- Front end of a 100 W servo motor: holds the front bearing and bolts the motor to the machine. Datum: mounting face, z rearward; angles from the cable side.
- Machine: 40 mm square flange; 30 h7 pilot, 2.5 mm forward; two M4 screws with 7 mm heads on a 46 mm circle at 135° and 315°.
- Frame: begins at z 9.5, bore 34.2 mm. Outline 38 mm square; corners at 45° and 225° rounded 3 mm, the others cut flat 19 mm from the axis with 12 mm blends.
- Two M3 tie screws, 20.6 mm from the axis at 45° and 225°, end at z 4.5.
- Bearing 8 x 22 x 7, z 0 to 7. Its outer ring must slide, pushed rearward by a 21.6 mm wave washer, 1.2 mm high at 30 N.
- An 8 mm shaft passes through; windings begin at z 12.
- 108 N across at the bearing. 40 °C air, splashes; the gap round the shaft is excepted, as it has no oil seal.
- 50,000 a year.

The brief wants a stiff bearing seat concentric with two locating diameters, in large numbers. I die-cast it in A380 and turn only the fits.

- The bearing bore is 22.02 mm, so the outer ring can slide. It runs 1.2 mm past the bearing for the washer and leaves a 1.3 mm lip in front.
- The shaft hole is 8.6 mm, a 0.3 mm gap all round. It is open, so the machine must keep splashes off it.
- A 34.16 mm spigot, 2 mm long, centres the frame and ends at z 11.5, clear of the windings.
- A ring pocket cored round the bearing boss saves metal. It leaves a boss wall of about 2 mm and a 6 mm web. At 108 N the seat sees only 108/(22 × 7) = 0.7 MPa.
- The tie holes are 7.2 mm deep from the frame face, so the screws hold in 5 mm of thread.
- The collar follows the frame's cut corners, with only a 0.35 mm fillet at its root. On a plain flange, centred M4 heads would clear it by about 0.04 mm, but the 4.3 mm holes let them shift 0.15 mm, so a head could land 0.11 mm onto the fillet. Each head therefore sits in a 7.4 mm spot-face, which leaves 0.05 mm beside a fully shifted head and stays 0.18 mm off the collar's wall. It is sunk 0.2 mm, so that it cleans up the cast face, and leaves 4.8 mm of flange under the head.

The model, in build123d:

```python
"""Front bracket."""

from math import radians, tan
from build123d import *

FLANGE, FLANGE_T, FLANGE_R, COLLAR_BLEND = 40, 5, 1.5, 0.35
PILOT_D, PILOT_H = 29.99, 2.5
MOUNT_R, MOUNT_D, MOUNT_ANGLE = 23, 4.3, 135
SPOT_D, SPOT_DEPTH = 7.4, 0.2
BODY, LOBE_R, BLEND_R = 38, 3, 12
FRAME_Z = 9.5
TIE_R, TIE_ANGLE, TIE_DEPTH = 20.6, 45, 7.2
FRONT_BORE = 34.2
SPIGOT_H = 2
SPIGOT_WALL = 1.6
SPIGOT_PLAY = 0.04
LEAD_IN = 0.3
CORE_DRAFT = 5
DRAFT = 1.5
FRONT_BEARING_Z = 0
FRONT_SEAT_D = 22.02
WAVE_GAP = 1.2
FRONT_BOSS_D, FRONT_BOSS_Z, FRONT_WEB_Z, SHAFT_HOLE = 26.4, 7.5, 3.5, 8.6


def level(z):
    return Plane.XY.offset(z)


def half_section(points):
    """The face that revolves about z, from (diameter, z) corners."""
    with BuildSketch(Plane.XZ) as sketch:
        with BuildLine():
            Polyline([(d / 2, z) for d, z in points], close=True)
        make_face()
    return sketch.sketch


def drilled(d, top, depth):
    """Half section of a blind hole that ends in a 140 degree drill point."""
    return [(0, top), (d, top), (d, top - depth), (0, top - depth - d / 2 * tan(radians(20)))]


def body_corners(inset=0):
    """Corners of the body's section, each with its radius."""
    half = BODY / 2 - inset
    cut, lobe, blend = half * tan(radians(22.5)), LOBE_R - inset, BLEND_R - inset
    return [(half, half, lobe), (-cut, half, blend), (-half, cut, blend), (-half, -half, lobe), (cut, -half, blend), (half, -cut, blend)]


def rounded(corners):
    """A face from (x, y, radius) corners."""
    with BuildSketch() as sketch:
        with BuildLine():
            Polyline([corner[:2] for corner in corners], close=True)
        make_face()
        for x, y, radius in corners:
            if radius:
                fillet(sketch.vertices().sort_by_distance((x, y, 0))[0], radius)
    face = sketch.sketch.face()
    return face if face.normal_at().Z > 0 else -face


def body_section(z, inset=0):
    return level(z) * rounded(body_corners(inset))


def turned(section):
    """A solid of revolution about z, to be placed and added or cut."""
    with BuildPart() as solid:
        revolve(section, Axis.Z)
    return solid.part


def front_bracket_body():
    """Flange, pilot, collar, spigot and bearing boss, before any hole is cut."""
    spigot, top = FRONT_BORE - SPIGOT_PLAY, FRAME_Z + SPIGOT_H
    mouth, lean, collar = spigot - 2 * SPIGOT_WALL, tan(radians(CORE_DRAFT)), FRAME_Z - FLANGE_T
    with BuildPart() as bracket:
        with BuildSketch():
            RectangleRounded(FLANGE, FLANGE, FLANGE_R)
        extrude(amount=FLANGE_T, taper=DRAFT)
        fillet(bracket.edges().group_by(Axis.Z)[-1], 0.4)
        extrude(body_section(FLANGE_T, -collar * tan(radians(DRAFT))), amount=collar, taper=DRAFT)
        back = bracket.faces().filter_by(Plane.XY).filter_by_position(Axis.Z, FLANGE_T - 0.01, FLANGE_T + 0.01)[0]
        fillet(back.inner_wires()[0].edges(), COLLAR_BLEND)
        revolve(half_section([(0, FRAME_Z), (spigot, FRAME_Z), (spigot, top - LEAD_IN), (spigot - 2 * LEAD_IN, top), (0, top)]), Axis.Z)
        revolve(half_section([(0, 0), (PILOT_D, 0), (PILOT_D, LEAD_IN - PILOT_H), (PILOT_D - 2 * LEAD_IN, -PILOT_H), (0, -PILOT_H)]), Axis.Z)
        with BuildSketch(Plane.XZ) as pocket:  # cored round the bearing boss
            Polygon((0, top), (0, FRONT_BOSS_Z), (FRONT_BOSS_D / 2 - (FRONT_BOSS_Z - FRONT_WEB_Z) * lean, FRONT_BOSS_Z), (FRONT_BOSS_D / 2, FRONT_WEB_Z),
                    (mouth / 2 - (top - FRONT_WEB_Z) * lean, FRONT_WEB_Z), (mouth / 2, top), align=None)
            fillet(pocket.vertices().group_by(Axis.Y)[0], 0.8)
        revolve(axis=Axis.Z, mode=Mode.SUBTRACT)
    return bracket.part


floor = FRONT_BEARING_Z - WAVE_GAP
with BuildPart() as bracket:
    add(front_bracket_body())
    revolve(half_section([(0, -PILOT_H), (SHAFT_HOLE, -PILOT_H), (SHAFT_HOLE, floor), (FRONT_SEAT_D, floor), (FRONT_SEAT_D, FRONT_BOSS_Z - LEAD_IN),
                          (FRONT_SEAT_D + 2 * LEAD_IN, FRONT_BOSS_Z), (0, FRONT_BOSS_Z)]), Axis.Z, mode=Mode.SUBTRACT)
    with PolarLocations(MOUNT_R, 2, MOUNT_ANGLE):
        Hole(MOUNT_D / 2)
    with BuildSketch(level(FLANGE_T - SPOT_DEPTH)):  # spot-faces keep the screw heads off the collar's fillet
        with PolarLocations(MOUNT_R, 2, MOUNT_ANGLE):
            Circle(SPOT_D / 2)
    extrude(amount=FRAME_Z - FLANGE_T, mode=Mode.SUBTRACT)
    with PolarLocations(TIE_R, 2, TIE_ANGLE):
        add(turned(half_section(drilled(3, FRAME_Z, TIE_DEPTH))), mode=Mode.SUBTRACT)

result = bracket.part
```
